- A coil pulls this part upward onto a fixed core at short circuit; it throws a push pin that trips a breaker.
- Datum: the core's lower face, heights down from it.
- Bobbin bore: 5.4 in diameter, with its floor 10 down. The floor is 2.4 thick and has a 3.2 hole.
- Stroke: 4, ending on the core.
- Push pin: head 2.9 in diameter and 0.8 high, which rests on this part.
- Return spring: 2.85 outside diameter, stands on that head and reaches 3.7 up into the core. It needs about 10 of length at rest and must keep more than 4.8 at full stroke.
- Free room below: to 15 down.
- Pull: up to 30 N in a heavy fault, in milliseconds.
- 2,000,000 a year.

I need soft magnetic steel in a stepped round shape, two million times a year, so it is cold headed from C10C wire and zinc plated. The steps are simple and have no undercut.

The body is 5.2 in diameter in the 5.4 bore. With the floor 10 down and a stroke of 4, it is 6 long. A well in its top, 3.1 wide and 3.2 deep, takes the pin's head and the spring. The spring then has 7.2 + 3.7 - 0.8 = 10.1 at rest and 6.1 at full stroke, above its solid 4.8. The wall round the well is 1.05 thick, and its ring-shaped end is the pole face.

A tail, 3 in diameter and 4.5 long, passes through the hole in the floor. It guides the lower end; at full stroke 0.5 of it is still in the hole, so it finds its way back. At rest it ends 14.5 down, within the free room.

The model, in build123d:

```python
"""Plunger, drawn at rest. Z points up from the core's upper end; the core's lower face, the brief's datum, is at Z = -7."""

from build123d import *

BOBBIN_FLOOR = -17
PLUNGER_D, TAIL_D, POLE_FACE, STROKE = 5.2, 3, -7, 4
WELL_D, WELL = 3.1, (-14.2, -3.3)  # the spring's room in plunger and core


def plunger_profile():
    return [(0, BOBBIN_FLOOR - 4.5), (TAIL_D / 2, BOBBIN_FLOOR - 4.5), (TAIL_D / 2, BOBBIN_FLOOR), (PLUNGER_D / 2, BOBBIN_FLOOR),
            (PLUNGER_D / 2, POLE_FACE - STROKE), (WELL_D / 2, POLE_FACE - STROKE), (WELL_D / 2, WELL[0]), (0, WELL[0])]


profile = plunger_profile()

with BuildPart() as part:
    with BuildSketch(Plane.XZ):
        Polygon(*profile)
    revolve(axis=Axis.Z)

result = part.part
```
